- This is the raised floor on which a sorting robot moves Go stones (18.5 across, 5.3 thick). Datum: the axis of the stone stack; x right, y back, mm.
- Below: M3 posts at (0, -91.5) and (±35, 19); an M3 sensor post at (12.4, -15.5).
- Above: M3 posts for the stack's holder at (23.1, 6.1) and (15.0, 18.7).
- Two servos hang below, shoulders against the deck. Axes: (-33.5, 4.2), case toward -y, and (0, -75.5), case toward +y. Each has a boss 11.8 across and a second, 5.5 across, 6.2 along the case. M2 ear holes lie 19.25 along the case and 8.55 the other way. Stall torque 0.18 N m.
- Arms turn with their undersides 4.9 above the servos' shoulders, over screw heads 0.6 high.
- An infrared sensor reads each stone from below at (0, -28). Its trimmer, at (19.0, -7.2), is set from above.
- A fork about (0, -75.5) sweeps the stone, 47.5 from that axis, 50° each way; it must fall off.
- The builder must find the stack's place (25 across) and the reading spot by eye.
- 300 a year, indoors.

Infrared has to pass through the floor, so I use clear acrylic: 3 mm sheet, engraved and cut by laser in one setting. At 3 mm it leaves 1.9 mm under the arms, or 1.3 mm over the screw heads.

The outline is a T. The 87 x 41.5 head carries the stack's holder and the feed servo. The leg is 26 wide, so a stone's centre passes the edge after asin(13/47.5) = 16° of the fork's 50°.

Each servo gets a keyhole of 12.2 and 5.9 mm, 0.4 over its bosses, which locates the axis. The web between keyhole and nearer ear hole is 8.55 - 6.1 - 1.1 = 1.35 mm. The servo's pattern fixes it, so the screws must not be forced.

An 8 mm hole lets a screwdriver reach the trimmer. Arcs 0.6 wide and 0.3 deep mark the tube's outline and a 21 mm circle round the reading spot. A 16 x 5 slot is there for added cables; the present leads do not use it.

CAD program (FreeCAD, mm):

```python
"""Deck."""

import math

import FreeCAD as App
import Part
from FreeCAD import Vector

SHEET = 3.0
CORNER_R = 10.0
LEG_W, LEG_END = 26.0, -95.5
DECK_W, DECK_FRONT, DECK_BACK, DECK_THROAT_R = 87.0, -17.5, 24.0, 8.0
M3_CLEAR = 3.2
M2_CLEAR = 2.2
TRIM_HOLE_D, TRIM_HOLE_AT = 8.0, (19.5, -8.0)
SLOT_L, SLOT_W, SLOT_AT, SLOT_ANGLE, SLOT_R = 16.0, 5.0, (33.0, -1.0), -45.0, 0.5
SPOT_AT, SPOT_R = (0.0, -28.0), 10.5  # where a stone lies while its colour is read
MARK_W, MARK_DEPTH = 0.6, 0.3
DECK_POST_L = 50.0
CLAMP_POST_L = 30.0
DECK_POSTS = [(0.0, -91.5), (35.0, 19.0), (-35.0, 19.0)]
DECK_Z = SHEET + DECK_POST_L
DECK_TOP = DECK_Z + SHEET
TUBE_D = 25.0
CLAMP_ANGLE = 33.0
CLAMP_SCREW_X, CLAMP_SCREW_PITCH = 22.7, 15.0
CLAMP_Z = DECK_TOP + CLAMP_POST_L
SERVO_L = 22.5
SERVO_END = 5.9
LUG_PITCH = 27.8
BOSS_D = 11.8
PIN_BOSS_D = 5.5
PIN_BOSS_Y = 6.2
BOSS_PLAY = 0.4
SERVO_MID = SERVO_L / 2 - SERVO_END
LUG_HOLES = [(0, SERVO_MID - LUG_PITCH / 2), (0, SERVO_MID + LUG_PITCH / 2)]
FEED_AT = (-33.5, 4.2)
SORT_AT = (0.0, -75.5)
SENSOR_AT = (12.4, -15.5)
Z_AXIS = Vector(0, 0, 1)
SERVOS = [
    App.Placement(Vector(*FEED_AT, DECK_Z), App.Rotation(Z_AXIS, 180)),
    App.Placement(Vector(*SORT_AT, DECK_Z), App.Rotation()),
]
CLAMP = App.Placement(Vector(0, 0, CLAMP_Z), App.Rotation(Z_AXIS, CLAMP_ANGLE))


def at(place, x=0.0, y=0.0, z=0.0):
    """A point of a placed unit, in the product's frame."""
    return [round(v, 3) for v in place.multVec(Vector(x, y, z))]


CLAMP_HOLES = [(CLAMP_SCREW_X, side * CLAMP_SCREW_PITCH / 2) for side in (-1, 1)]
CLAMP_POSTS = [tuple(at(CLAMP, *p)[:2]) for p in CLAMP_HOLES]
SERVO_SCREWS = [tuple(at(servo, *p)[:2]) for servo in SERVOS for p in LUG_HOLES]
MARKS = [((0, 0), TUBE_D / 2, start, 90) for start in (0, 180)] + [(SPOT_AT, SPOT_R, start, 110) for start in (-55, 125)]


def upright_edges(shape):
    """The straight edges along z."""
    return [e for e in shape.Edges if e.BoundBox.ZLength > SHEET / 2]


def tee(width, front, back, throat_r):
    """The deck's T-shaped plate."""
    plate = Part.makeBox(width, back - front, SHEET, Vector(-width / 2, front, 0))
    leg = Part.makeBox(LEG_W, front - LEG_END, SHEET, Vector(-LEG_W / 2, LEG_END, 0))
    plate = plate.fuse(leg).removeSplitter()

    def is_throat(edge):
        centre = edge.CenterOfMass
        return abs(centre.y - front) < 0.01 and abs(centre.x) < LEG_W

    plate = plate.makeFillet(CORNER_R, [e for e in upright_edges(plate) if not is_throat(e)])
    return plate.makeFillet(throat_r, [e for e in upright_edges(plate) if is_throat(e)])


def hole(centre, diameter):
    """A round hole through the sheet."""
    return Part.makeCylinder(diameter / 2, SHEET, Vector(*centre, 0))


def keyhole(servo):
    """The opening for a servo's gear boss and the pin boss beside it."""
    boss_r = (BOSS_D + BOSS_PLAY) / 2
    pin_r = (PIN_BOSS_D + BOSS_PLAY) / 2
    y = (boss_r**2 - pin_r**2 + PIN_BOSS_Y**2) / (2 * PIN_BOSS_Y)  # where the two circles meet
    x = math.sqrt(boss_r**2 - y**2)
    right, left = Vector(x, y, -DECK_Z), Vector(-x, y, -DECK_Z)
    boss = Part.Arc(right, Vector(0, -boss_r, -DECK_Z), left).toShape()
    pin = Part.Arc(left, Vector(0, PIN_BOSS_Y + pin_r, -DECK_Z), right).toShape()
    profile = Part.Face(Part.Wire([boss, pin]))
    return profile.extrude(Vector(0, 0, SHEET)).transformed(servo.toMatrix())


def deck_blank():
    """All that the laser cuts through."""
    cuts = [hole(p, M3_CLEAR) for p in [*DECK_POSTS, *CLAMP_POSTS, SENSOR_AT]]
    cuts += [hole(p, M2_CLEAR) for p in SERVO_SCREWS]
    cuts += [keyhole(servo) for servo in SERVOS]  # keyholes for the SG90's gear boss
    cuts.append(hole(TRIM_HOLE_AT, TRIM_HOLE_D))  # a screwdriver reaches the sensor's trimmer here
    # cable slot
    slot = Part.makeBox(SLOT_L, SLOT_W, SHEET, Vector(-SLOT_L / 2, -SLOT_W / 2, 0))
    slot = slot.makeFillet(SLOT_R, upright_edges(slot))
    cuts.append(slot.rotated(Vector(0, 0, 0), Z_AXIS, SLOT_ANGLE).translated(Vector(*SLOT_AT, 0)))
    return tee(DECK_W, DECK_FRONT, DECK_BACK, DECK_THROAT_R).cut(cuts)


deck = deck_blank()
for centre, radius, start, sweep in MARKS:
    base = Vector(*centre, SHEET - MARK_DEPTH)
    mark = Part.makeCylinder(radius + MARK_W / 2, MARK_DEPTH, base, Z_AXIS, sweep)
    mark = mark.cut(Part.makeCylinder(radius - MARK_W / 2, MARK_DEPTH, base))
    deck = deck.cut(mark.rotated(base, Z_AXIS, start))

result = deck
Part.show(result)
```
